- Fills the gap between a jaw and the cheek beside it in a manipulator's claw, so that the jaws stay in the middle.
- Both jaws turn on one upright 12 mm pin, by up to 35°. The gap on each side is 8.2 mm.
- A fork that drives the jaws moves in the same gap. With the claw open, it comes within 17 mm of the pin's axis.
- Jaws and cheeks are stainless steel.
- Load: 45 kg held 90 mm out from the pin, so 441 N along the pin and a tilt of 40 N m.
- Sea water and sand; no grease.
- 4 a year.

Stainless on stainless galls when it rubs without grease, so the piece between jaw and cheek is acetal. It is a plain ring, cut from 8 mm plate. Such plate comes a few tenths to about 1 mm over its nominal thickness and could jam the jaws, so the ring is skimmed to 8 mm, +0/-0.1. That fills the gap and leaves at least 0.2 mm for the jaw to turn.

The fork limits the outside. At 24 mm across the ring stays 5 mm clear of it when the claw is open. The bore is 13 mm, loose on the pin, since the ring only has to stay in place.

The straight load gives 441 / 320 mm² = 1.4 MPa. The tilt presses the two rings on opposite thirds, whose middles lie some 16 mm apart, with 40 / 0.016 = 2,500 N each. With the straight load that makes 2,940 N, or 28 MPa on a third of a ring, against about 65 at which acetal yields.

The part in CadQuery (millimetres):

```python
"""Jaw spacer."""

import cadquery as cq

JAW_T = 12


def washer(bore, outside, thickness):
    return cq.Workplane("XY").circle(outside / 2).circle(bore / 2).extrude(thickness)


JAW_GAP = JAW_T + 0.4
CLAW_CHEEK_AT = JAW_GAP + 8

result = washer(13, 24, CLAW_CHEEK_AT - JAW_GAP)
```
